- Holds the lower end of the gas strut that keeps a hood open.
- Datum: the axis of the strut's lower pin, which runs across the machine.
- Above: a painted steel plate, 5 mm thick, its underside 66 mm over the axis. The strut passes it through a slot.
- The pin is 10 mm thick and the same as elsewhere in the machine. Its two retaining clips have their inner faces 121.8 mm apart.
- The strut's eye is 20 mm wide, in the middle. Tubes of 45.5 mm fill the pin on both sides of it, with 0.5 mm of play at the eye.
- The strut leans less than 5° as the hood moves.
- Force: 120 N down all the time; about 570 N up if someone pushes the open hood back.
- A water tank stands 19 mm in front of the axis; a socket hangs 54 mm behind it.
- Yearly need: 500.

The common pin decides the width. Between clips 121.8 mm apart, a bracket of 120 mm leaves 0.9 mm a side. With 4 mm sheet the inner faces are 112 mm apart, and the two tubes, the eye and its play fill exactly that.

I bend a U from laser-cut S235 and weld it under the plate, so that it is painted with the frame. The pin holes are reamed in line after bending, and plugged while the frame is painted, as a coat of paint in them would keep the pin out.

The web lies behind the pin, with its outer face 30 mm from the axis, which keeps the strut's way clear. The cheeks end 15 mm in front of the axis, 4 mm short of the tank. They reach 14 mm below it, so 9 mm of steel stays under each hole. Their lower front corners are rounded.

The upward pull is the largest load, but it presses the cheeks against the plate. 570 N over two cheeks, each 45 x 4 mm, is under 2 MPa.

The model, in CadQuery:

```python
"""Strut foot. It is drawn at its place in the machine: y runs forward from the drive axle, z up from the floor, and the pin's axis lies at y = -104, z = 894."""

import cadquery as cq

CROWN_Z = 960
CHEEK_T = 4
WIDE_CHEEKS = 120
PIN_D = 10
STRUT_FOOT = (-104, 894)

BACK, FRONT = -134, -89
BOTTOM = STRUT_FOOT[1] - 14


def block(width, back, radius):
    """An upright block from y = back to the front of the cheeks, with its back corners rounded."""
    return (
        cq.Workplane("XY", origin=(0, back, BOTTOM))
        .box(width, FRONT - back, CROWN_Z - BOTTOM, centered=(True, False, False))
        .edges("|Z and <Y")
        .fillet(radius)
    )


# A U that stands on end: its web lies at y = BACK
foot = block(WIDE_CHEEKS, BACK, 2 * CHEEK_T).cut(
    block(WIDE_CHEEKS - 2 * CHEEK_T, BACK + CHEEK_T, CHEEK_T)
)

# The lower front corners of the cheeks
foot = foot.edges("|X").edges(">Y and <Z").fillet(12)

pin = (
    cq.Workplane("YZ")
    .moveTo(*STRUT_FOOT)
    .circle(PIN_D / 2)
    .extrude(WIDE_CHEEKS, both=True)
)

result = foot.cut(pin)
```
